In a wafer dryer, two steel rods catch wafers that drop from an inverted cassette. This piece covers a rod so that no wafer touches steel. Datum: the rod's axis and the face of its front bracket.

- Polished rod, 10 mm diameter, fixed at both ends: bracket at z = 0, disc at z = 145, with a 1.5 mm weld fillet round the rod at the disc.
- Wafers lie between z = 13 and z = 128. When seated, their edges are 8 mm from the rod's axis, and at least 1 mm must stay clear.
- It must be replaceable with the rod in place, and must not turn or creep.
- The rod circles at radius 77, up to 3,200 rpm.
- Deionized water, acid traces, 15 to 60 °C; water must not stay beneath it.
- 400 a year, plus spares.

The rod is fixed at both ends, so nothing can slide over it. The sleeve has to open sideways. I use PFA tube, 12 x 9.5 mm, with a 1 mm slit along its length. PFA is clean, resists the acid and flexes enough to snap on.

The bore is 0.5 mm under the rod, so the sleeve grips and doesn't turn. Fitted, it measures about 12.5 mm across and leaves 1.7 mm to the wafers. The slit faces away from the rotor's axis. Spinning then presses the closed side onto the rod, with about 110 N at top speed, and water leaves through the slit.

The length is 142.5 mm, 2.5 short of the space: 1.5 for the weld, 0.7 for growth at 60 °C and 0.3 for the saw. It still covers every wafer with over 11 mm to spare at each end. Extruded tube only needs sawing to length and slitting.

CAD program (FreeCAD, mm):

```python
"""Rod sleeve. The slit toward +x."""

import FreeCAD as App
import Part
from FreeCAD import Vector

SPAN = 154
RING_T = 6
DISC_Z = RING_T + SPAN
SLEEVE_D, SLEEVE_BORE = 12, 9.5  # PFA tube, drawn free: it grips the rod, and so doesn't turn
SLIT_W = 1  # it is sprung on by its slit, which faces outward: spinning presses it onto the rod and drains it
SLEEVE_GAP = 2.5  # at the disc: 1.5 for the weld, 0.7 for growth at 60 C, 0.3 for the saw
BRACKET_H = 9
ROD_Z = RING_T + BRACKET_H
SLEEVE_L = DISC_Z - ROD_Z - SLEEVE_GAP

sleeve = Part.makeCylinder(SLEEVE_D / 2, SLEEVE_L)
sleeve = sleeve.cut(Part.makeCylinder(SLEEVE_BORE / 2, SLEEVE_L))
sleeve = sleeve.cut(Part.makeBox(SLEEVE_D, SLIT_W, SLEEVE_L, Vector(0, -SLIT_W / 2, 0)))

result = sleeve
Part.show(result)
```
